A small diaphragm pump must stay put in its case when the carton is dropped, without passing its buzz to the case. Your part holds it down.

Take the midpoint between two bosses, level with their tops, as datum (mm). The bosses are at x ±21.8, 5.8 across, with pilot holes 8.4 deep for 2.9 × 9.5 thread-forming screws. The pump's motor wears a rubber sleeve, 33 outside and 26 long. Its axis runs along y at z 9.5, and ribs support it from below.

In the drop the 140 g pump pulls upward at 50 g, which is 69 N. Room: the case wall is at x 26 on one side, and circuit boards hang at z 36. Yearly quantity: 20,000.

A bridge over the sleeve with a screwed foot on each side is the shortest path from pump to bosses. It is ABS, 2 mm thick and about 12 mm wide, moulded in two halves parted under the feet. The legs spread slightly for draft.

The inside is made smaller than the sleeve by about 0.3 mm at the sides and at the crown. The screws therefore squeeze the rubber, which holds the pump and takes up tolerances, and only rubber touches the motor.

In the drop each foot carries 34 N. From the middle of the leg's wall to the screw is 4.5 mm, so the bending stress at the corner is 34 × 4.5 / 8.4 mm³ = 18 N/mm², about half of what ABS bears. A 0.6 mm radius softens that corner. The feet end 25 mm from the middle, clear of the wall.

The part in build123d (millimetres):

```python
"""Pump clamp. A bridge with a screwed foot on each side."""

import math
from build123d import *

BARB_L = 7
LINK_GAP = 2
LINK_SPAN = 2 * BARB_L + LINK_GAP
WALL = 2
FOOT_H = 3
FOOT_SUNK = 0.5
BASE_Z = FOOT_H - FOOT_SUNK
FLOOR_Z = BASE_Z + WALL
BIG_SCREW = (2.9, 9.5, 5.5)
ROOT_R = 0.6
AXIS_Z = 22  # air port, pump and air block
PUMP_X = 23
PORT_SPREAD = 8
PUMP_HEAD = (32, 24)
PUMP_SLEEVE = (33, 26)
PUMP_CLAMP_Y = -14
VALVE_W = 13
VALVE_H = 2 * PORT_SPREAD
VALVE_CLAMP_Y = 42
VALVE_X = PUMP_X - PUMP_HEAD[0] / 2 - LINK_SPAN - VALVE_W / 2
BATTERY, BATTERY_AT, BATTERY_Z = (18.5, 52, 37), (-33, -1), FLOOR_Z + 0.5  # two 18500 cells
PAD_FITTED = 2
BOSS_TOP = FLOOR_Z + 8
CLAMP_FOOT = 5.5
CLAMP_TOE = 3.2
CLAMPS = {"Pump clamp": ((PUMP_X, PUMP_CLAMP_Y), 0, PUMP_SLEEVE[0] / 2 - 0.2, AXIS_Z + PUMP_SLEEVE[0] / 2 - 0.3 - BOSS_TOP, 15.5, 12),
          "Valve clamp": ((VALVE_X, VALVE_CLAMP_Y), 0, VALVE_W / 2 + 0.4, AXIS_Z + VALVE_H + PAD_FITTED - BOSS_TOP, 0.3, 7),
          "Battery clamp": (BATTERY_AT, 90, BATTERY[1] / 2 + 0.5, BATTERY_Z + BATTERY[2] + PAD_FITTED - BOSS_TOP, 0.3, 7)}


def outline(corners):
    """A face through corners (x, y) or (x, y, radius)."""
    points, ends = [Vector(c[0], c[1]) for c in corners], []
    for k, (corner, p) in enumerate(zip(corners, points)):
        back, on = (points[k - 1] - p).normalized(), (points[(k + 1) % len(points)] - p).normalized()
        r, half = corner[2] if len(corner) > 2 else 0, math.radians(back.get_angle(on)) / 2
        ends.append((p + back * (r / math.tan(half)), p + (back + on).normalized() * (r / math.sin(half) - r), p + on * (r / math.tan(half))) if r else (p, None, p))
    edges = []
    for (a, middle, b), following in zip(ends, [*ends[1:], ends[0]]):
        edges += [Edge.make_three_point_arc(a, middle, b)] if middle else []
        edges += [Edge.make_line(b, following[0])] if (following[0] - b).length > 1e-5 else []
    return Face(Wire(edges))


DRAFT = 1


def post(at, z0, z1, d, draft=DRAFT, root=0):
    """A round post or core pin from z0 to its free end at z1, where it is d across. A rounded root on a pin gives its hole a lead-in."""
    high, slope = abs(z1 - z0), math.tan(math.radians(draft))
    foot = d / 2 + (high - root) * slope
    with BuildPart() as pin:
        with BuildSketch(Plane.XZ):
            with BuildLine():
                Polyline((foot, root), (d / 2, high), (0, high), (0, 0), (foot + root, 0))
                if root:
                    RadiusArc((foot + root, 0), (foot, root), 1.2 * root)
            make_face()
        revolve(axis=Axis.Z)
    return Plane((*at, z0), z_dir=(0, 0, z1 - z0)) * pin.solid()


def clamp_outline(name, grown):
    """Inside (grown = 0) of a clamp's arch, or its outside with the feet; its legs spread for draft."""
    _, _, half, high, crown, _ = CLAMPS[name]
    top, toe = half + grown - (high + grown) * math.tan(math.radians(DRAFT / 2)), half + CLAMP_FOOT + CLAMP_TOE + 1
    side = [*([(toe, 0), (toe, WALL), (half + grown, WALL, ROOT_R)] if grown else [(half, 0)]), (top, high + grown, crown + grown)]
    return Plane.XZ * outline(side + [(-x, *rest) for x, *rest in reversed(side)])


def clamp_holes(name):
    return [post((side * (CLAMPS[name][2] + CLAMP_FOOT), 0), WALL, 0, BIG_SCREW[0] + 0.3) for side in (-1, 1)]


name = "Pump clamp"

_, _, half, high, _, width = CLAMPS[name]
with BuildPart() as clamp:
    extrude(clamp_outline(name, WALL), width, both=True)
    extrude(clamp_outline(name, 0), width, both=True, mode=Mode.SUBTRACT)
    with BuildSketch():
        RectangleRounded(2 * (half + CLAMP_FOOT + CLAMP_TOE), width + 0.6, 2)
    extrude(amount=high + WALL + 1, taper=DRAFT / 2, mode=Mode.INTERSECT)
    add(clamp_holes(name), mode=Mode.SUBTRACT)

result = clamp.part
```
